One pin is wanted for five places in each track frame of a robot: two pivots for wheel arms, two stops for those arms, and one stop for the idler's slide.

- Two frame plates, each 6.35 thick, stand 76.2 apart inside and 88.9 outside. Their holes are reamed to 20.0 in line.
- The pivots turn in bronze bushes with a 20 mm bore. The stops are struck by a plate 19 mm thick, midway between the frame plates.
- Worst load: 20 kN at mid-span, when the laden robot lands on one wheel.
- The pin mustn't pull the plates together, as the arm has to swing freely.
- An idler wheel turns 72 mm from the frame's middle on both sides.
- It must come out with hand tools, after years in mud.
- 300 a year.

Bending decides the material. With 20 kN in the middle, each plate takes 10 kN, and the moment is 10 × (41.3 - 4.8) = 365 N m. In a 20 mm pin that is about 470 MPa, beyond S355, so the pin is tempered 42CrMo4.

The shank is turned to 19.96, which slides into the reamed holes with 0.04 mm of play. It is 89.4 long, 0.5 more than the width over the plates, so that the washer and nut tighten against its shoulder and not on the frame. A shank of exactly 88.9 would leave nothing for the frame's weld errors: plates that stand 0.5 mm too wide would be pulled together by 0.5 mm before the shoulder stops the nut. With 89.4, frames up to 0.5 mm too wide aren't squeezed, and in a frame of true width the pin has 0.5 mm of end play. A 13 mm relief, 4 wide, lets the M16 thread run out.

The head is 31 in diameter and 8 high, with two milled flats 24 apart for a spanner. With 114 mm under the head, the thread ends 69.6 mm from the frame's middle, 2.4 mm short of the idler wheel. The pin is zinc plated.

CAD program (CadQuery, mm):

```python
"""Frame pin. z = 0 is the underside of its head, on the outside of a frame plate and 44.45 from the frame's middle; the thread points to +z."""

import cadquery as cq

SIDES = (1, -1)  # the head's two flats, at +y and -y
T6 = 6.35
PIN_D = 19.96
TUBE = 76.2
FRAME_OUT = TUBE / 2 + T6
PIN_SHANK, PIN_L, PIN_HEAD, PIN_FLATS = 2 * FRAME_OUT + 0.5, 114, 8, 24  # the nut tightens on the shank's shoulder, with 0.5 for the frame's weld errors


def make_frame_pin():
    pin = (
        cq.Workplane("XZ")
        .polyline([
            (0, -PIN_HEAD),
            (15.5 - 1, -PIN_HEAD),
            (15.5, -PIN_HEAD + 1),
            (15.5, 0),
            (PIN_D / 2, 0),
            (PIN_D / 2, PIN_SHANK - 0.4),
            (PIN_D / 2 - 0.4, PIN_SHANK),
            (6.5, PIN_SHANK),
            (6.5, PIN_SHANK + 4),
            (8, PIN_SHANK + 4),
            (8, PIN_L - 1.5),
            (8 - 1.5, PIN_L),
            (0, PIN_L),
        ])
        .close()
        .revolve(360, (0, 0, 0), (0, 1, 0))
    )
    flats = (
        cq.Workplane("XY", origin=(0, 0, -PIN_HEAD))
        .pushPoints([(0, s * (PIN_FLATS / 2 + 20) / 2) for s in SIDES])
        .rect(40, 20 - PIN_FLATS / 2)
        .extrude(PIN_HEAD - 2)
    )
    return pin.cut(flats)


result = make_frame_pin()
```
